A cleaning robot's battery pack is loaded from below and rests on a door. Above it a small gap is left for tolerances, and this part must stop the pack from rattling there.

- Pack: 134 × 37 × 37 mm, 400 g, its long edges rounded to a 9 mm radius
- With the door as datum, the pack's top is at 37 mm and the flat roof of the bay at 38.5 mm
- The pack must go in by hand, without force on the door's two screws
- Constant vibration from brushes and wheels; knocks at 0.3 m/s
- One per robot: 30,000 a year

A soft strip between pack and roof does this job. It is 3 mm thick, in soft open-cell polyurethane foam, and is squeezed by 1.5 mm in the 1.5 mm gap, half its thickness. A 2 mm strip would be squeezed by only 0.5 mm, too little to keep it in touch with every pack: a sleeved pack may be 0.5 mm low, the moulded bay 0.2 mm high and the foam sheet 0.2 mm thin, together 0.9 mm, which would leave 0.4 mm to rattle in. The 3 mm strip is still squeezed by 0.6 mm in that worst case. Such foam presses with about 5 kPa at half its thickness, over 100 × 16 mm some 8 N, so the door can still be closed by hand.

The width follows from the pack's rounded edges: of its 37 mm only 37 − 2 × 9 = 19 mm is flat, so a 16 mm strip bears over its whole width. A length of 100 mm supports the pack along most of its 134 mm and leaves 17 mm free at each end, so placing it needs no care.

It is a plain rectangle with 1 mm corners, cut from foam sheet on a steel-rule die. The flat shape needs no mould. The sheet has a self-adhesive back, by which the strip is stuck to the roof; loose, it would drop out whenever the pack is changed.

The model, in FreeCAD:

```python
"""Battery pad, not yet squeezed: z = 0 lies 36.5 mm above the door, its underside 1 mm lower; its top lies on the bay's roof."""

import FreeCAD as App
import Part
from FreeCAD import Vector


def oblong(width, depth, z, r):
    """A rectangular face centred on the z axis, its corners rounded by r."""
    x, y = width / 2, depth / 2
    k = r * (1 - 0.5 ** 0.5)
    corners = [
        (Vector(x, y - r, z), Vector(x - k, y - k, z), Vector(x - r, y, z)),
        (Vector(-x + r, y, z), Vector(-x + k, y - k, z), Vector(-x, y - r, z)),
        (Vector(-x, -y + r, z), Vector(-x + k, -y + k, z), Vector(-x + r, -y, z)),
        (Vector(x - r, -y, z), Vector(x - k, -y + k, z), Vector(x, -y + r, z)),
    ]
    edges = []
    for i, (start, middle, end) in enumerate(corners):
        edges.append(Part.Arc(start, middle, end).toShape())
        edges.append(Part.LineSegment(end, corners[(i + 1) % 4][0]).toShape())
    return Part.Face(Part.Wire(edges))


foam = oblong(100, 16, -1, r=1).extrude(Vector(0, 0, 3))

result = foam
Part.show(result)
```
